A 250 kg cabinet is lifted by two eye bolts through its 3 mm steel roof, which is too thin to carry them. Design the member under the roof that takes their pull to the roof's front and rear flanges.

Measure from the middle of the roof's underside on the eyes' line, x forward. M12 weld nuts sit at x ±140, under the member; each is 19 across flats, with a pilot 14.7 across. The flanges' inner faces are at x ±206.5 and reach 42 down; the bend inside them has a 3 mm radius. A side wall stands 74 mm to one side, and screw nuts begin 54 mm to the other.

One eye of the two in use may pull on this member, with 1,226 N upward, and the sling slants at 60°. It is used indoors, and lifted only a few times. Each cabinet takes two, so 300 a year.

An eye pulls 68 mm from the middle of one flange, on a span of 416: 1,226 × 68 × 348 / 416 = 70 N·m. A 200 mm strip of the bare roof has 300 mm³ and would see 232 MPa, about its yield.

A channel 56 wide, 30 deep and 4 thick has about 1,610 mm³ where the nut's hole weakens it, so it sees 43 MPa. With the sling's slant I estimate 115 MPa, still to be tested. Laser-cut S235 with two bends is enough, and it welds to the roof.

The web lies flat against the roof and stops 0.5 mm short of the roof's bends. From 8 mm down, the legs run on beneath those bends to within 0.25 mm of the flanges, where they are welded. At 30 deep they end well within the flanges' 42. The nuts' pilots sit in 14.8 mm holes, and the pull presses nut and web upward, so the nuts' welds don't carry it.

CAD program (CadQuery, mm):

```python
"""Lifting channel. Lies under the roof along x, and leads the pull of two lifting nuts into the roof's flanges."""

import cadquery as cq

DEPTH = 419
SHEET, BEND = 3, 3
SEAM = 0.5
ANCHORS = (280, 760)
LIFTING_CHANNEL = (56, 30, 4)  # width, depth, sheet; about 115 MPa with the cabinet on two legs of a 60 degree sling
WELD_NUT_PILOT = (14.8, 1.2)

width, depth, sheet = LIFTING_CHANNEL
leg, zone = (width - sheet) / 2, 2 * sheet
length = 2 * (DEPTH / 2 - SHEET - BEND - SEAM)

inside = (
    cq.Workplane("XY", origin=(0, 0, -depth))
    .box(length, width - 2 * sheet, depth - sheet, centered=(True, True, False))
    .edges("|X and >Z")
    .fillet(sheet)
)
channel = (
    cq.Workplane("XY", origin=(0, 0, -depth))
    .box(length, width, depth, centered=(True, True, False))
    .edges("|X and >Z")
    .fillet(2 * sheet)
    .cut(inside)
)

# the legs reach on under the roof's bends
legs = (
    cq.Workplane("XY", origin=(0, 0, -depth))
    .pushPoints([(0, -leg), (0, leg)])
    .box(DEPTH - 2 * SHEET - SEAM, sheet, depth - zone, centered=(True, True, False))
)
channel = channel.union(legs)

channel = (
    channel.faces(">Z")
    .workplane(origin=(0, 0, 0))
    .pushPoints([(-ANCHORS[0] / 2, 0), (ANCHORS[0] / 2, 0)])
    .hole(WELD_NUT_PILOT[0])
)

result = channel
```
